A row of cones stamps into trays at a seeder's infeed. Staff must see it but not reach it. Datum: rail-top level, machine's middle, and 1 mm behind the gantry (y = 0, positive toward the infeed).

- Rails: 40 mm wide, centres 210 mm to each side, with slots for M6 nuts.
- Cones: 16 mm in diameter, at y = 18. To suit the tray, they and their bar, 40 mm wide, are set up to 9 mm toward the gantry or 13 mm toward the infeed. The bar comes down to as little as 5 mm above the tray.
- Their cylinder stands up through the guard: a carriage 140 mm wide to y = 7.5, then a body 70 mm wide to y = 28.5. A tube fitting behind the body reaches up to 70 mm high.
- Trays, 280 mm wide, enter 10 to 20 mm below rail level, by their height. Fingers sliding in over a tray must stay 110 mm from the cones.
- Four lines of 4 mm leave to the right, 40 mm high, at y 11 to 41. The guard must come off without undoing them.
- Damp; 120 a year.

Clear PET sheet, 3 mm thick, lets staff watch the cones. It is laser-cut in one piece and bent hot over a form, so it needs no mould.

The section is a hat with its feet on both rails, 460 mm wide in all. The roof is 76 mm high outside and 73 mm inside, just over the 70 mm fitting. Toward the infeed the roof folds down into a flap that ends 6 mm below rail level, 4 mm above the highest tray and 14 mm above the lowest. Its outer face is at y = 172. With the cones set fully toward the infeed, a flap at y = 144 would let fingers under it come within 144 - 18 - 13 - 8 = 105 mm of them, 5 mm too near. ISO 13857 asks for 120 mm behind a gap of 14 mm, and the bar can pinch too, with its edge at y = 18 + 13 + 20 = 51. At 172 the flap leaves 172 - 51 = 121 mm to the bar and 172 - 18 - 13 - 8 = 133 mm to the cones. With no tray there the flap alone keeps no hand out.

Two stepped cuts in the roof, 144 and 76 mm wide, clear carriage and cylinder. An 8 mm slot in the right wall takes the lines and is open at y = 0, so the hood pulls off toward the infeed. Four 6.6 mm holes hold it down.

The part in CadQuery (millimetres):

```python
"""Dibbler hood."""

import cadquery as cq

WIDTH = 460
PROFILE = 40
SIDE = (WIDTH - PROFILE) / 2  # middle of the side frames
OUTSIDE = WIDTH / 2
RAIL_TOP = 760
PLATE_X = 193
GANTRY_Y = 705
GANTRY_LENGTH = 273
CROSS_PLATE = (8, 90)
TWIN = (62, 21, 78)
CARRIAGE = (140, CROSS_PLATE[1], 15)
HOOD_T, HOOD_Y, HOOD_LENGTH, HOOD_HEIGHT, HOOD_FLAP, HOOD_SCREWS_Y = 3, GANTRY_Y + GANTRY_LENGTH + 1, 172, 76, (372, 754), (1000, 1095)  # the length keeps fingers under the flap 121 from the cones' bar
HOOD_CUTS = [(CARRIAGE[0] + 4, 989), (TWIN[0] + 14, 1013)]  # round carriage and cylinder: width and rear edge
HOOD_SLOT, HOOD_SLOT_Z, HOOD_LINES_Y = 8, 800, (990, 1000, 1010, 1020)
CLEARANCE = {3: 3.4, 4: 4.5, 5: 5.5, 6: 6.6, 8: 9, 12: 13.5}


def bend(sheet, inner, outer, t):
    """Round a corner of a sheet, given by its edges' middles, to an inner radius of one thickness."""
    sheet = sheet.edges(cq.selectors.NearestToPointSelector(inner)).fillet(t)
    return sheet.edges(cq.selectors.NearestToPointSelector(outer)).fillet(2 * t)


t, wall, roof = HOOD_T, PLATE_X + HOOD_T, HOOD_HEIGHT - HOOD_T  # outside of the walls, underside of the roof
hat_length = HOOD_LENGTH - 2 * t - 1

hat = (
    cq.Workplane("XZ")
    .polyline([
        (-OUTSIDE, 0), (-PLATE_X, 0), (-PLATE_X, roof), (PLATE_X, roof), (PLATE_X, 0), (OUTSIDE, 0),
        (OUTSIDE, t), (wall, t), (wall, HOOD_HEIGHT), (-wall, HOOD_HEIGHT), (-wall, t), (-OUTSIDE, t),
    ])
    .close()
    .extrude(-hat_length)
)
for side in (-1, 1):
    hat = bend(hat, (side * wall, hat_length / 2, t), (side * PLATE_X, hat_length / 2, 0), t)
    hat = bend(hat, (side * PLATE_X, hat_length / 2, roof), (side * wall, hat_length / 2, HOOD_HEIGHT), t)

flap_end = HOOD_FLAP[1] - RAIL_TOP
flap = (
    cq.Workplane("YZ")
    .polyline([
        (0, roof), (HOOD_LENGTH - t, roof), (HOOD_LENGTH - t, flap_end),
        (HOOD_LENGTH, flap_end), (HOOD_LENGTH, HOOD_HEIGHT), (0, HOOD_HEIGHT),
    ])
    .close()
    .extrude(HOOD_FLAP[0] / 2, both=True)
)
flap = bend(flap, (0, HOOD_LENGTH - t, roof), (0, HOOD_LENGTH, HOOD_HEIGHT), t)

hood = hat.union(flap)

for width, rear in HOOD_CUTS:
    hood = hood.cut(
        cq.Workplane("XY", origin=(0, 0, roof))
        .rect(width, 2 * (rear - HOOD_Y))
        .extrude(t)
        .edges("|Z")
        .fillet(3)
    )

# for tubes and leads; open to the front, so that the hood comes off without them
hood = hood.cut(
    cq.Workplane("YZ", origin=(PLATE_X, 0, HOOD_SLOT_Z - RAIL_TOP))
    .slot2D(2 * (HOOD_LINES_Y[-1] - HOOD_Y) + HOOD_SLOT, HOOD_SLOT)
    .extrude(t)
)

hood = hood.cut(
    cq.Workplane("XY")
    .pushPoints([(side * SIDE, y - HOOD_Y) for side in (-1, 1) for y in HOOD_SCREWS_Y])
    .circle(CLEARANCE[6] / 2)
    .extrude(t)
)

result = hood
```
